- Stiff base of a stool's round cushion, which is upholstered separately and then screwed down.
- Datum: centre of its underside, x to the back. It lies on a flat seat board.
- Screws: M6, from below at radius 105, at 0, 90, 180 and 270°, reaching z = 8.
- Nut flanges stand up from the seat board at (75, ±75) and (−75, ±72), 19 mm across and 1.5 mm high.
- Air holes in the seat board: 20 mm, at (0, ±78).
- A 1 mm cover flap lies on the seat board from radius 132 outward. The cushion's own 1 mm cover is pulled under this board and stapled, in a band 22 mm wide.
- The surrounding rim leaves a radius of 145 at the bottom, cover included.
- Load: a 113 kg sitter (1110 N), through foam.
- 50,000 a year.

Lying on another board, this one hardly bends. Its thickness is set by its fixings, and 9 mm plywood takes the full barrel of a standard M6 T-nut. The T-nuts press in from the foam side, so the screws pull them tighter.

The diameter is 280 mm. With its cover it measures 282 mm and drops into the rim with about 4 mm a side.

Two layers of cover meet under the edge. Without room for them the board would rock on the hems, so a rebate 2 mm deep runs from radius 117.5 outward. The middle then sits flat on the seat board.

Four 22 mm holes clear the nut flanges below, and two of 20 mm continue the air holes. The router drills, rebates and cuts out the board.

CAD program (CadQuery, mm):

```python
"""Cushion board."""

import cadquery as cq

BOLT_PITCH, FRONT_BOLT_PITCH = 150, 144  # the seat board's 4 x M6 nuts, closer in front
NUT_HOLE = 7.5
VENT_D = 20
VENT_Y = 78
PAD_D = 280
PAD_T = 9
PAD_SCREW_R = 105
SKIN = 1
REBATE_R, REBATE, NUT_ROOM = 117.5, 2 * SKIN, 22  # room under the cushion board for both hems and the T-nuts

BOLTS = [(end * BOLT_PITCH / 2, side * pitch / 2) for end, pitch in ((1, BOLT_PITCH), (-1, FRONT_BOLT_PITCH)) for side in (1, -1)]
VENTS = [(0, VENT_Y), (0, -VENT_Y)]  # through both boards

result = (
    cq.Workplane("XY")
    .circle(REBATE_R)
    .extrude(REBATE)
    .faces(">Z")
    .workplane()
    .circle(PAD_D / 2)
    .extrude(PAD_T - REBATE)
    .faces(">Z")
    .workplane()
    .pushPoints(BOLTS)
    .hole(NUT_ROOM)
    .pushPoints(VENTS)
    .hole(VENT_D)
    .polarArray(PAD_SCREW_R, 0, 360, 4)
    .hole(NUT_HOLE)
)
```
